The front bearing of a servo motor has to be held in its shield against a 100 N push to the rear. Datum: the bearing's rear face.

The bearing is 40 mm outside, and only its outer ring may be touched. Its inner ring turns with the shaft, whose collar behind it is 23 mm across. The shield's face round the bearing lies 0.2 mm ahead of the datum, in a cast hollow 74 mm across. The winding begins 12.7 mm behind the datum.

Four M4 screws come through the shield from outside, on a 48 mm circle at 90° steps. Their tips end 4 mm behind the datum, and they are tightened to 0.9 Nm. Once the motor is closed, nobody can reach the inside. Dry, greasy air; 5,000 a year.

Nuts cannot be held inside, so the retainer is its own nut: a flat ring with four tapped M4 holes. I blank it from 4 mm DC01, then drill and tap it in a jig. The thickness gives one screw diameter of thread and ends flush with the screw tips.

The bore is 35 mm. It overlaps the bearing's outer ring by 2.5 mm, stays well clear of the inner ring, and lets the 23 mm collar pass when the retainer is slipped over the shaft. The outside is 58 mm, which leaves 8 mm all round in the hollow and 3 mm of metal outside each thread.

The ring is flat and meets the bearing 0.2 mm before it could meet the shield, so the clamping force goes into the bearing. At 0.9 Nm each screw pulls about 0.9/(0.2 x 0.004) = 1.1 kN. Four of them far exceed the 100 N push.

The model, in build123d:

```python
"""Bearing retainer."""

from math import cos, radians, sin
from build123d import *

RETAINER_D = 58
RETAINER_BORE = 35
RETAINER_T = 4
RETAINER_PCD = 48


def polar(r, angle):
    return r * cos(radians(angle)), r * sin(radians(angle))


RETAINER_HOLES = [polar(RETAINER_PCD / 2, a) for a in range(0, 360, 90)]

with BuildPart() as retainer:
    with BuildSketch():
        Circle(RETAINER_D / 2)
        Circle(RETAINER_BORE / 2, mode=Mode.SUBTRACT)
        with Locations(*RETAINER_HOLES):
            Circle(4 / 2, mode=Mode.SUBTRACT)
    extrude(amount=RETAINER_T)

result = retainer.part
```
